- Closes the back of a cabinet with mains electrics, lets their heat out and holds the mains inlet.
- Seen from behind; x from the middle, heights from the frame's underside.
- Side covers end at x = ±455; the table's underside is at 750.
- M5 threads in the frame: x = ±433 and 0 at heights 20 and 730, x = ±433 at 375.
- Inside, the electrics plate spans x = -360 to 140. Posts begin at x = ±413.
- Inlet: IEC C14, body 27.4 x 31.4, two M3 screws 40 apart, one above the other.
- An M5 earth stud is needed near the inlet, on bare metal. Its wire runs to the earth terminals on the electrics plate.
- Fingers must not get in.
- Yearly need: 60.

Powder-coated DC01 sheet, 1.5 thick and laser cut, does all of this in one flat piece of 909 x 751.5. That leaves 0.5 to the side covers and the table. Eight 6 mm holes take the M5 screws with room to adjust.

Warm air needs a way in low and a way out high. Two groups of 18 slots sit 510 apart in height. Each slot is 60 x 4, too narrow for a finger, and each group opens about 43 cm². They lie at x = 160 to 380, beside the electrics plate, so anything poked straight through misses its live units.

The inlet has only the gap between plate and post, 53 wide. Its 28 x 32 cut-out is centred at x = -395, 4 clear of the post, with 3.4 holes for its screws. The earth stud's 5.5 hole is 70 above it, in the same gap, so its wire passes the plate's edge on the way to the earth terminals. Powder coat insulates, so a circle of 15 round this hole is masked on the inside and stays bare for the wire's lug.

CAD program (CadQuery, mm):

```python
"""Cabinet rear, seen from behind, with its outside up. The origin is the sheet's middle, 373.75 above the frame's underside.
The constants give heights from the floor, and x as seen from the front, so the code turns the sign of x."""

import cadquery as cq

PROFILE = 40
HALF = PROFILE / 2
FRAME_Z, FRAME_H = 105, 750  # cabinet frame: underside and height
WIDTH_RAIL = 826
FRAME_X = WIDTH_RAIL / 2 + 2 * PROFILE
FRAME_TOP = FRAME_Z + FRAME_H
LOW_Z, MID_Z, HIGH_Z = FRAME_Z + HALF, FRAME_Z + FRAME_H / 2, FRAME_TOP - HALF
SHEET, SHEET_HOLE, SHEET_GAP = 1.5, 6, 0.5
SHEET_Z = FRAME_Z - 2  # lower edge of the cabinet sheets
SHEET_H = FRAME_TOP - SHEET_GAP - SHEET_Z
SEAM_X = 455  # the side sheets fold round the corners to here
VENT_L, VENT_W, VENT_PITCH, VENT_COUNT, VENT_Z = 60, 4, (80, 12), (3, 6), (230, 740)  # rear sheet
VENT_X = -270
INLET_AT, INLET_CUT, INLET_SCREWS = (395, 260), (28, 32), 40  # IEC 60320 C14 with fuse drawer
REAR_EARTH_AT = (385, 330)
CLEAR = {2.5: 2.9, 3: 3.4, 4: 4.5, 5: 5.5, 6: 6.6, 8: 9}  # clearance holes, ISO 273
POST_SLOT_X = FRAME_X - 3 * HALF
SHEET_MID = SHEET_Z + SHEET_H / 2


def eight_holes(half):
    return [(x, z - SHEET_MID) for z in (LOW_Z, MID_Z, HIGH_Z) for x in (-half, 0, half) if x or z != MID_Z]


FRONT_HOLES = eight_holes(POST_SLOT_X)


def rounded_plate(width, height, at=(0, 0), radius=1):
    return (
        cq.Workplane("XY", origin=(*at, 0))
        .rect(width, height)
        .extrude(SHEET)
        .edges("|Z")
        .fillet(radius)
    )


inlet = (-INLET_AT[0], INLET_AT[1] - SHEET_MID)
inlet_screws = [(inlet[0], inlet[1] + side * INLET_SCREWS / 2) for side in (-1, 1)]

result = (
    rounded_plate(2 * (SEAM_X - SHEET_GAP), SHEET_H)
    .faces(">Z")
    .workplane(origin=(0, 0, SHEET))
    .pushPoints(FRONT_HOLES)
    .hole(SHEET_HOLE)
    .pushPoints([(-REAR_EARTH_AT[0], REAR_EARTH_AT[1] - SHEET_MID)])
    .hole(CLEAR[5])
    .pushPoints(inlet_screws)
    .hole(CLEAR[3])
    .cut(rounded_plate(*INLET_CUT, at=inlet))
)

for z in VENT_Z:
    vents = (
        cq.Workplane("XY", origin=(-VENT_X, z - SHEET_MID, 0))
        .rarray(*VENT_PITCH, *VENT_COUNT)
        .slot2D(VENT_L, VENT_W)
        .extrude(SHEET)
    )
    result = result.cut(vents)
```
